Needed: the small gear on the end of a 2.2 kW motor shaft, driving the first wheel of a gearbox in an oil bath.
- Mating wheel: 109 teeth, normal module 1.5, pressure angle 20°, right-hand helix of 14.65°, profile shift -0.3, 24 mm wide. Centre distance 100 mm; ratio 5.45.
- Shaft seat: 14 mm, 28 mm long between a shoulder and a retaining ring, with a 5 x 5 x 22 mm key to DIN 6885. The wheel's middle is level with the middle of the seat.
- Torque 14.9 N m at 1,415 rpm, in both directions, all day.
- The wheel can float 0.4 mm along its axis.
- Our shop can't grind tooth flanks.
- Quantity: 300 a year.

The ratio gives 20 teeth, left-hand, on a pitch radius of 15.5 mm, so the teeth carry 958 N.

Hardening by quenching would distort the flanks, and we can't grind them true again. I take tempered 31CrMoV9, hob it and nitride it: a hard skin with little distortion. The teeth are thinned by 0.08 to 0.15 mm for backlash.

The tight spot is between bore and teeth. A profile shift of +0.3 matches the wheel and lifts the root to 28.2 mm across, which leaves 4.4 mm of steel over the keyway's corner. Without the shift it would be 4.0 mm.

The gear fills the 28 mm seat, so it stands 2 mm past the wheel on each side and the float never costs any tooth contact. The bore's edges are broken by 0.5 mm.

CAD program (CadQuery, mm):

```python
"""Motor pinion."""

import cadquery as cq
from math import acos, atan, cos, degrees, pi, radians, sin, tan


def polar(r, angle):
    return r * cos(radians(angle)), r * sin(radians(angle))


CENTRES = 100
EDGE = 0.5
PRESSURE_ANGLE, SHIFT = 20, 0.3
THINNING = 0.08, 0.15  # of each tooth, for backlash: hobbed to the first limit, drawn at the second

MODULE, PINION_TEETH, WHEEL_TEETH = 1.5, 20, 109
HELIX = -degrees(acos(MODULE * (PINION_TEETH + WHEEL_TEETH) / 2 / CENTRES))
PINION_WIDTH = 24 + 4
KEY_WIDTH, HUB_DEPTH = 5, 2.3
PINION_BORE = 14


def toothed(module, teeth, shift, helix, width):
    """Helical involute teeth from z = 0; halfway along, a tooth points to +x."""
    r, normal = module * teeth / 2 / cos(radians(helix)), radians(PRESSURE_ANGLE)
    base = r * cos(atan(tan(normal) / cos(radians(helix))))
    tip = r + module * (1 + shift)
    root = tip - 2.25 * module
    start = max(base, root + 0.3 * module)
    twist = degrees(width * tan(radians(helix)) / r)

    def involute(radius):
        return tan(acos(base / radius)) - acos(base / radius)

    half = (pi / 2 + 2 * shift * tan(normal) - max(THINNING) / module) / teeth + involute(r)
    flank = [(q, degrees(half - involute(q))) for q in (start + (tip - start) * k / 4 for k in range(5))]
    flank[:0] = [(root + up * module, flank[0][1] + degrees(out * module / root)) for up, out in ((0, 0.28), (0.12, 0.08))]

    section = cq.Workplane("XY").moveTo(*polar(root, -twist / 2 - flank[0][1]))
    for k in range(teeth):
        turn = 360 * k / teeth - twist / 2
        rise, fall = [[polar(q, turn + side * a) for q, a in flank] for side in (-1, 1)]
        section = (
            section.spline(rise[1:], includeCurrent=True)
            .threePointArc(polar(tip, turn), fall[-1])
            .spline(fall[-2::-1], includeCurrent=True)
            .lineTo(*polar(root, turn + 360 / teeth - flank[0][1]))
        )
    return section.close().twistExtrude(width, twist)


def keyed_bore(d, length, key_width, hub_depth):
    """The bore, chamfered at both ends, with its keyway towards +x."""
    bore = (
        cq.Workplane("XZ")
        .polyline([(0, 0), (d / 2 + EDGE, 0), (d / 2, EDGE), (d / 2, length - EDGE), (d / 2 + EDGE, length), (0, length)])
        .close()
        .revolve(360, (0, 0, 0), (0, 1, 0))
    )
    keyway = cq.Workplane("XY").box(d / 2 + hub_depth, key_width, length, centered=(False, True, False))
    return bore.union(keyway)


result = toothed(MODULE, PINION_TEETH, SHIFT, HELIX, PINION_WIDTH).cut(
    keyed_bore(PINION_BORE, PINION_WIDTH, KEY_WIDTH, HUB_DEPTH)
)
```
